The front wheels of a 14 kg robotic mower need a tread that grips wet grass on slopes of 30 degrees. Your part goes on a finished polypropylene wheel. Its rim is 54 mm wide and 208 mm across, and falls off by about half a millimetre in radius toward both edges.

The wheel carries about 42 N at rest, and 140 N when it lands alone. Its drive gives up to 8 N m at 50 rpm, forward and backward. Nothing may reach beyond a radius of 116 mm, or it touches the wheel arch when the body is pushed back. The tread must not creep round or walk off the rim.

It lives in sun, rain and fertiliser, and also crosses paving. Quantity: 60,000 a year.

Grip on wet grass comes from lugs that press into the turf, and creep is prevented by a bond. TPE moulded straight onto the polypropylene rim gives both in one step, without glue. Peak torque pulls with 8 N m/0.104 m = 77 N on some 35,000 mm² of bond, so the rim needs no keys.

The carcass is 3.5 mm thick. Lugs rise 7.5 mm from it to a radius of 115 mm, 1 mm inside the limit. There are 56: 28 studs along the outer edge and, between them, 26 mm bars and 12 mm inner studs in turn. So nearly the whole width finds hold, and lugs follow each other closely on paving.

Each lug is about 8.5 mm wide at its foot, and its sides lean in by 13 degrees. That makes the root stiff and sheds mud. The mould opens along the axle. The parting line steps from lug to lug. The lean gives no draft that way: the lugs' flanks and the carcass run parallel to the pull, and come free because the TPE is soft and shrinks away from the cavity.

The model, in CadQuery:

```python
"""Tyre."""

import cadquery as cq

TYRE_R = 115
TYRE_W = 54
CARCASS_R = 107.5
RIM_R = 104
LUGS = 28
WEB_Z = 4


def lug(radius, tip, z, length, turn):
    """A stud or bar that stands on a tread."""
    outline = cq.Sketch().rect(9, length).vertices().fillet(3.4)
    return (
        cq.Workplane("YZ", origin=(radius - 1, 0, z))
        .placeSketch(outline)
        .extrude(tip - radius + 1, taper=13)
        .rotate((0, 0, 0), (0, 0, 1), turn)
    )


def tyre_lugs():
    """Turn, level and length of each lug: studs on the outer edge, bars and inner studs in turn between them."""
    step = 360 / LUGS
    return [lug for k in range(LUGS) for lug in ((k * step, 19, 11), ((k + 0.5) * step, *((-3, 26), (-18, 12))[k % 2]))]


h = TYRE_W / 2
carcass = (
    cq.Workplane("XZ")
    .polyline([
        (RIM_R - 0.4, h),
        (CARCASS_R - 0.8, h),
        (CARCASS_R, h - 1.5),
        (CARCASS_R, 1.5 - h),
        (CARCASS_R - 0.8, -h),
        (RIM_R - 0.5, -h),
        (RIM_R, WEB_Z),
    ])
    .close()
    .revolve(360, (0, 0, 0), (0, 1, 0))
)

lugs = cq.Workplane("XY")
for turn, z, length in tyre_lugs():
    lugs.add(lug(CARCASS_R, TYRE_R, z, length, turn))

result = carcass.union(lugs)
```
